A robot's driven wheel hangs on a swing arm that may drop 6°. This post stands beside the wheel, guides the arm's spring and sets both ends of the travel.

Heights are from the chassis plate, which is 6 mm thick with a 6.6 mm hole for an M6 × 16 screw from below. The arm's hinge lies 157 mm ahead of the post at height 35. Its 5 mm tab has its underside at 67 when level, and a slot 18.5 mm long fore and aft and 11.5 mm wide round the post. On the tab stands a spring, 20.8 mm inside and 40 mm long as fitted. Above it a cap with a 10.2 mm bore ends at 115, held down by two nuts M10 × 1, each 5 mm thick, that must adjust 3 mm up or down. The cap's sleeve, 19 mm outside and with the same bore, reaches 40 mm down inside the spring to the level tab: it guides the spring and stops the arm's rise.

The cap pulls the post upward with up to 260 N. Indoor use; 400 a year.

One turned pin can do all three jobs if its diameters are chosen round the slot. The upper part is 10 mm, which fits the cap and leaves 0.75 mm each side in the 11.5 mm slot. The lower part is 16 mm, too wide for the slot, so the tab lands on the shoulder and stops there.

That shoulder is at 50.1 mm, where the tab's underside touches it with the arm 6° down.

The nuts fill 115 to 125 mm, and 3 mm of adjustment each way makes the thread run from 112 to 128 mm, the post's full height. A 0.8 mm chamfer starts them. In the foot, an M6 thread 15 mm deep takes the 10 mm of screw that comes through the plate.

Strength is no issue: 260 N on the core of the M10 thread is about 4 MPa. So I choose free-cutting steel, which turns quickly, and zinc-plate it.

The part in build123d (millimetres):

```python
"""Spring post. It guides the cap, its shoulder stops the wheel's drop, and its top is threaded for the setting nuts."""

import math
from build123d import *

PLATE_T = 5
CHASSIS_Z = 19
CHASSIS_T = 6
FLOOR_Z = CHASSIS_Z + CHASSIS_T
PIVOT_Y = -95
PIVOT_Z = 60
SWING = (-6, 0)  # degrees: a wheel drops 10
SPRING_Y = 62
SPRING_Z = 97
SPRING_FITTED = 40
SPRING_POST_D = 16
SPRING_GUIDE_D = 10
SPRING_CAP_T = 3
SPRING_SLOT = (18.5, 11.5)
SETTING_NUT = 5
SETTING_RANGE = 3
HIGH = (Align.CENTER, Align.CENTER, Align.MAX)
UP = Vector(0, 0, 1)
DOWN = Vector(0, 0, -1)
LEFT = Vector(1, 0, 0)
PITCH = {3: 0.5, 4: 0.7, 5: 0.8, 6: 1, 8: 1.25}


def sin(degrees):
    return math.sin(math.radians(degrees))


def cos(degrees):
    return math.cos(math.radians(degrees))


def at(point, z_dir=UP, x_dir=None):
    """A place whose z points along z_dir."""
    z_dir = Vector(z_dir).normalized()
    return Location(Plane(point, x_dir or (LEFT if abs(z_dir.Z) > 0.99 else UP.cross(z_dir)), z_dir))


def tapped_hole(d, depth):
    """A blind thread, with its core hole three pitches deeper."""
    Cylinder(d / 2, depth, align=HIGH, mode=Mode.SUBTRACT)
    Cylinder((d - PITCH[d]) / 2, depth + 3 * PITCH[d], align=HIGH, mode=Mode.SUBTRACT)


def turned(*profile):
    """The solid of an outline of diameters and heights about z."""
    with BuildPart() as body:
        with BuildSketch(Plane.XZ):
            Polygon(*[(d / 2, z) for d, z in profile], align=None)
        revolve(axis=Axis.Z)
    return body.part


def stop_height(face, beyond, angle):
    """Where a face of the swing arm's tab lies at that angle, so far beyond the spring's axis."""
    return round(PIVOT_Z + (face - PIVOT_Z + (SPRING_Y - PIVOT_Y + beyond) * sin(angle)) / cos(angle), 1)


SPRING_STOP = stop_height(SPRING_Z - PLATE_T, math.sqrt(SPRING_POST_D ** 2 - SPRING_SLOT[1] ** 2) / 2, SWING[0]) - FLOOR_Z
SETTING_Z, SETTING_THREAD = SPRING_Z + SPRING_FITTED + SPRING_CAP_T, 2 * (SETTING_NUT + SETTING_RANGE)
SPRING_POST_L, SPRING_POST_THREAD = SETTING_Z - SETTING_RANGE + SETTING_THREAD - FLOOR_Z, 15

with BuildPart() as post:
    add(turned((0, 0), (SPRING_POST_D, 0), (SPRING_POST_D, SPRING_STOP), (SPRING_GUIDE_D, SPRING_STOP), (SPRING_GUIDE_D, SPRING_POST_L - 0.8), (SPRING_GUIDE_D - 1.6, SPRING_POST_L), (0, SPRING_POST_L)))
    with Locations(at((0, 0, 0), DOWN)):
        tapped_hole(6, SPRING_POST_THREAD)

result = post.part
```
